Under a battery crane's hood, the electrical units sit on one removable carrier above the hydraulic pump. It rests on two rails along the tub's walls, which are 440 mm apart; each rail is 30 mm wide. The tub is welded, so each wall, with its rail, may stand up to 1.5 mm further in or 2 mm further out. The datum is the middle of the four M5 rail threads at (±145, ±202), x rearward. The units have 5.5 mm holes for M5 screws: fuses at (−152, −145) and (−44, −145), contactor (3, −145) and (87, −145), motor controller (−154, −20) and (14, −20), terminals (40, −85) and (160, −85), charger (100, −33) and (100, 183). They weigh 4.4 kg together. The oil filler, 50 mm across, lies 5 mm below the carrier at (−90, 110) and must be reachable. Batteries end at x = −216, and cables drop at x = 195. The air is damp. We build 60 a year.

Nobody can hold a nut below the units, because the pump is there. So the carrier has its own threads, and that sets the thickness: 5 mm of steel gives an M5 screw a full diameter of thread.

It is a flat laser-cut plate of S235, 340 × 432 mm, zinc-plated against damp. It needs no folds, since 5 mm easily carries 4.4 kg across the 380 mm between the rails. The width leaves 4 mm to each wall, or 2.5 mm where a wall stands furthest in, so it drops in without jamming, and still laps at least 23.5 mm onto each rail.

Ten tapped holes take the units. The four holes for the rail screws are 10 mm wide: the usual 5.5 mm forgives 0.25 mm, while a welded rail may lie 2 mm off. 9 mm would forgive just those 2 mm; 10 mm also lets the rail sit 1.5 mm too far fore or aft. The M5 × 12 screws have 15 mm washers, since their heads are smaller than the holes. An 80 mm hole over the filler lets fingers reach the 50 mm cap with the plate in place. For work on the pump, the charger's mains plug is pulled first, then the battery's leads come off, then the units' cables; four screws then free the whole plate. It weighs about 5.5 kg.

The part in CadQuery (millimetres):

```python
"""Tray. x counts rearward from the crane's front axle, so the brief's datum lies at x = 730, y = 0; y runs to the crane's right, and the underside lies on z = 0."""

import cadquery as cq

PLATE = 10
TUB_Y = 230
TUB_IN = TUB_Y - PLATE
TRAY_X = (560, 900)
TRAY_T = 5
TRAY_SCREWS = [(x, y) for x in (585, 875) for y in (-202, 202)]
PACK_X = 640
PACK_FILLER = 110
FUSE_AT, CONTACTOR_AT, CONTROLLER_AT, CHARGER_AT, STRIP_AT = (632, -145), (775, -145), (660, -20), (830, 75), (830, -85)
FUSE_FEET = 54
CONTACTOR_FEET = 42
CONTROLLER_FEET = 84
CHARGER_FEET = 108
STRIP_FEET = 60
TRAY_FEET = [(x + s * f, y) for (x, y), f in ((FUSE_AT, FUSE_FEET), (CONTACTOR_AT, CONTACTOR_FEET), (CONTROLLER_AT, CONTROLLER_FEET), (STRIP_AT, STRIP_FEET)) for s in (-1, 1)]
TRAY_FEET += [(CHARGER_AT[0], CHARGER_AT[1] + s * CHARGER_FEET) for s in (-1, 1)]
RAIL_HOLE_D = 10  # for M5 screws on 15 mm washers: a welded rail may lie 2 mm off

(front, rear), y = TRAY_X, TUB_IN - 4

result = (
    cq.Workplane("XY")
    .box(rear - front, 2 * y, TRAY_T, centered=False)
    .translate((front, -y, 0))
    .edges("|Z")
    .fillet(10)
    .faces(">Z")
    .workplane(origin=(0, 0, TRAY_T))
    .pushPoints(TRAY_SCREWS)
    .hole(RAIL_HOLE_D)
    .pushPoints(TRAY_FEET)
    .hole(5)  # M5 under the units
    .pushPoints([(PACK_X, PACK_FILLER)])
    .hole(80)  # a hand hole over the filler
)
```
